- The part holds the moving end of a hanging cable loop on a lift that travels 60 mm.
- Datum: midway between two M4 threads in the flat underside of a gearbox. The threads are 20 mm to the left and right, and the gearbox moves with the lift.
- Three cables of 6, 5 and 3 mm are held by one P-clip, 12 mm wide, fixed by one M4 × 8 screw.
- The clip's screw belongs 31 mm below the datum, 16 mm to the right and 11 mm to the rear, and points forward.
- The clip's ring lies 16 mm further right, and the cables must leave it straight down.
- Load: about 10 N from the cables, reversed at each stroke. The clip must not twist.
- Once the gearbox is in place, nobody can hold a nut behind the clip.
- 400 a year.

The gearbox offers a level face and the clip needs an upright one, so the part is an angle with one bend. It is laser-cut from S235 and zinc-plated.

The load is small. The 3 mm thickness comes from the clip's screw, which needs a thread because no nut can be held. An M4 thread in 3 mm has about four turns, enough for 10 N.

The flange under the gearbox is 19 mm deep with two 4.5 mm holes. The leg hangs 39 mm down, to 8 mm below the clip's screw.

The leg is 68 mm wide. It reaches 40 mm to the right, 8 mm past the middle of the clip's ring, so the clip lies on metal along its length and the cables rest against no edge. The upright face turns the ring so that they leave straight down, and the loop then rolls without a kink at the clip.

The part in CadQuery (millimetres):

```python
"""Loop bracket."""

import cadquery as cq

SERVO_400 = (60, 50, 70, 4, 14, 30, 120)
MODULE = 2
PINION_N = 24
RING_N = 120
TURN_PINION_X = MODULE * (RING_N + PINION_N) / 2
CARRIER_Z = 201
HYPOID_AXIS = 42
HYPOID_BACK_HOLES = ((64, -20), (64, 20))
STOUT_T = 3
FRONT_CLIPS = ((-134, 141), (134, 141), (-116, 135))
CLIP_REACH = 16
LOOP_SPAN, LOOP_X, LOOP_Z = 100, 197, 98
LOOP_CLIP = (FRONT_CLIPS[2][0] + LOOP_SPAN, LOOP_Z)
CLEAR = {3: 3.4, 4: 4.5, 5: 5.5, 6: 6.6, 8: 9}

LOOP_TOP = CARRIER_Z - HYPOID_AXIS - SERVO_400[0] / 2
LOOP_SCREWS = [(TURN_PINION_X + x, y) for x, y in HYPOID_BACK_HOLES]


def make_loop_bracket():
    """Hangs under the turn gearbox, and turns the moving clip so that the cables leave it straight down.
    x looks forward, y left and z up; the datum between the gearbox's two threads lies at (208, 0, 129)."""
    x, y = LOOP_SCREWS[1]
    y0, y1 = LOOP_CLIP[0] - CLIP_REACH - 8, y + 8
    t = STOUT_T
    bend = 2 * t  # outside radius; the inside radius is t
    return (
        cq.Workplane("XZ", origin=(0, y1, 0))
        .moveTo(x + 8, LOOP_TOP)
        .lineTo(LOOP_X + bend, LOOP_TOP)
        .tangentArcPoint((LOOP_X, LOOP_TOP - bend), relative=False)
        .lineTo(LOOP_X, LOOP_Z - 8)
        .lineTo(LOOP_X + t, LOOP_Z - 8)
        .lineTo(LOOP_X + t, LOOP_TOP - bend)
        .tangentArcPoint((LOOP_X + bend, LOOP_TOP - t), relative=False)
        .lineTo(x + 8, LOOP_TOP - t)
        .close()
        .extrude(y1 - y0)
        .copyWorkplane(cq.Workplane("XY", origin=(0, 0, LOOP_TOP)))
        .pushPoints(LOOP_SCREWS)
        .hole(CLEAR[4], t)
        .copyWorkplane(cq.Workplane("YZ", origin=(LOOP_X + t, 0, 0)))
        .pushPoints([LOOP_CLIP])
        .hole(4, t)
    )


result = make_loop_bracket()
```
